- Lifts one corner of a 77 g quadcopter; turns anticlockwise seen from above.
- It sits at the front right and rear left. The other two corners carry its mirror image, on the same shaft.
- Datum: shaft axis, and the parting plane of the arm below; mm.
- Shaft: 1.46 diameter up to z 5.6, then a knurl of 1.38 from z 6.6 to 10; its tip is at z 10.8.
- The arm's top is at z 5.1. The aircraft's body stands 35.8 from the axis. As the arm folds, the propeller passes under an edge of the lid at z 12.9.
- Thrust: 0.19 N in hover at about 12,500 rpm, 0.3 N at 15,800 rpm.
- It hits walls, furniture and fingers. The owner changes it without tools.
- 400,000 a year.

Hover power falls as the disc grows, so the blades use the room they have: a radius of 33.8 mm leaves 2 mm to the body.

I mould it in polypropylene, which is light and bends in a knock where a stiffer plastic would snap. Spin is no problem: a 0.18 g blade centred near 18 mm pulls about 9 N at 15,800 rpm, or 1.7 MPa over the 5.3 mm² at its neck.

Seen from above, the blade is about 9.3 mm wide at a radius of 7.5 mm and about 6 mm at the tip. The blade angle falls from 23° to 16° over that length, since the tip moves faster. The section is 0.9 mm thick and thins to 0.35 mm at both edges, about the least that fills. The lowest edge still clears the arm by 1 mm.

The hub is 3.6 mm across with a 1.35 mm bore, a push fit on the knurl. Its closed end rests on the shaft's tip and sets the height.

The mirrored propeller fits this shaft too. On the wrong corner it pushes down, and the aircraft tips over at take-off. Plain blades would leave the owner only their slant to go by, so each blade has an A on top near the root, 3 mm high and raised 0.15 mm. With one on both blades, the propeller stays in balance.

A mirrored A still reads as an A, so I ask the designer of the mirror image to put a B of the same size in its place. Of the lid's designer I ask the same letters, 3 mm high and raised 0.15 mm, on top beside the arms: A at the front right and rear left, B at the other two. The lid is the place for them, because the arms' mouldings are alike at all four corners.

The part in build123d (millimetres):

```python
"""Anticlockwise propeller. A push fit that fingers pull off. The blades' edges keep the thinnest land that fills"""

import math
from build123d import *

WALL = 1.0
DRAFT = 0.6
TIP_S = 44.1
TIP_R = 6.6
ROOT_R = 5.5
LOWER_ROWS = [(0, ROOT_R, 5.8, 1.6), (5, ROOT_R, 5.8, 1.6), (14, 5.2, 5.1, 3.6), (28, 5.2, 5.3, 3.6), (TIP_S, TIP_R, 5.5, 3.4)]  # x, half width, depth, corner
TIP_DEPTH = LOWER_ROWS[-1][2]
PROPELLER_BITE = 0.03
LOWER_BUSH_Z = WALL - TIP_DEPTH
SHAFT_HEAD_H = 0.5
SHAFT_D = 1.46
SHAFT_Z = (LOWER_BUSH_Z - SHAFT_HEAD_H, 10.8)
STUB_KNURL_D = 1.38
STUB_KNURL_Z = (6.6, 10)
PROP_R, BLADE_Z, BLADE_T, BLADE_EDGE_T, BLADE_CAMBER = 33.8, 9.8, 0.9, 0.35, 0.02
BLADE_ROOT_ANGLE, BLADE_TIP_ANGLE, BLADE_TWIST_IN = 23, 16, 4  # at the widest chord, and at the tip
BLADE_LEAD, BLADE_TRAIL, BLADE_WIDEST_R, BLADE_NECK_R, BLADE_CORNER_R = 3.1, 6.3, 7.5, 3.4, 1.3
HUB_D, HUB_Z, DIMPLE_D, DIMPLE_H = 3.6, (5.6, 12.1), 1.1, 0.3
LETTER = [(0.1, 8), (0.65, 8), (0.9, 8.7), (2.1, 8.7), (2.35, 8), (2.9, 8), (1.8, 11), (1.2, 11)]  # an A in plan; the mirror image needs a B
LETTER_EYE, LETTER_H = [(1.1, 9.2), (1.9, 9.2), (1.5, 10.3)], 0.15


def tan(degrees):
    return math.tan(math.radians(degrees))


def peg(x, y, root, tip, d, draft=DRAFT):
    """A round boss or core pin from height root to height tip, d across at its tip and drafted."""
    stand = Plane((x, y, root), x_dir=(1, 0, 0), z_dir=(0, 0, tip - root))
    return Solid.make_cone(d / 2 + abs(tip - root) * tan(draft), d / 2, abs(tip - root), stand)


def blade_camber(hand, y, xs, lift=lambda x: 0):
    """The arc across a blade at y, through the places xs, raised by lift."""
    angle = BLADE_ROOT_ANGLE + (BLADE_TIP_ANGLE - BLADE_ROOT_ANGLE) * (abs(y) - BLADE_WIDEST_R) / (PROP_R - BLADE_WIDEST_R)
    slope = hand * math.tanh(y / BLADE_TWIST_IN) * tan(angle)
    return Edge.make_spline([Vector(x, y, BLADE_Z - slope * x - BLADE_CAMBER * x * x + lift(x)) for x in xs], parameters=list(range(len(xs))))


BLADE_STATIONS = [2.5 * k for k in range(-17, 18)]


def blade_sheet():
    """The twisted, cambered sheet that both anticlockwise blades are cut from; it thins toward the leading and the trailing edge."""
    sections = []
    for y in BLADE_STATIONS:
        flare = (BLADE_TRAIL - BLADE_LEAD) * (PROP_R - abs(y)) / (PROP_R - BLADE_WIDEST_R) * math.tanh((y / BLADE_TWIST_IN) ** 2)
        middle, half_chord = math.copysign(1, y) * flare / 2, BLADE_LEAD + flare / 2
        half_t = lambda x: (BLADE_T - (BLADE_T - BLADE_EDGE_T) * ((x - middle) / half_chord) ** 8) / 2
        xs = [middle + 1.04 * half_chord * math.sin(math.radians(10 * k)) / math.sin(math.radians(60)) for k in range(-6, 7)]
        top, bottom = blade_camber(1, y, xs, half_t), blade_camber(1, y, xs[::-1], lambda x: -half_t(x))
        sections.append(Wire([top, Edge.make_line(top @ 1, bottom @ 0), bottom, Edge.make_line(bottom @ 1, top @ 0)]))
    return Solid.make_loft(sections)


blade = [(BLADE_LEAD, BLADE_NECK_R), (BLADE_TRAIL, BLADE_WIDEST_R), (BLADE_LEAD + 0.1, PROP_R), (-BLADE_LEAD, PROP_R)]
(foot, head), hub, bore = HUB_Z, HUB_D / 2, (STUB_KNURL_D - PROPELLER_BITE) / 2
with BuildPart() as propeller:
    with BuildSketch() as plan:
        Polygon(*blade, *((-x, -y) for x, y in blade), align=None)
        fillet(plan.vertices(), BLADE_CORNER_R)
    extrude(amount=head)
    add(blade_sheet(), mode=Mode.INTERSECT)
    with BuildPart():  # the letter on top of each blade follows its twist
        with BuildSketch():
            with PolarLocations(0, 2):
                Polygon(*LETTER, align=None)
                Polygon(*LETTER_EYE, align=None, mode=Mode.SUBTRACT)
        extrude(amount=head)
        add(blade_sheet().moved(Pos(0, 0, LETTER_H)), mode=Mode.INTERSECT)
    with BuildSketch(Plane.XZ) as section:
        Polygon((0, foot), (hub - 0.06, foot), (hub, BLADE_Z), (hub - 0.15, head), (0, head), align=None)
        fillet(section.vertices().group_by(Axis.Y)[-1].sort_by(Axis.X)[-1], 0.8)
    revolve(axis=Axis.Z)
    with BuildSketch(Plane.XZ):
        Polygon((0, foot), (SHAFT_D / 2 + 0.25, foot), (bore, STUB_KNURL_Z[0] + 0.1), (bore, SHAFT_Z[1]), (0, SHAFT_Z[1]), align=None)
    revolve(axis=Axis.Z, mode=Mode.SUBTRACT)
    add(peg(0, 0, head, head - DIMPLE_H, DIMPLE_D, 20), mode=Mode.SUBTRACT)

result = propeller.part
```
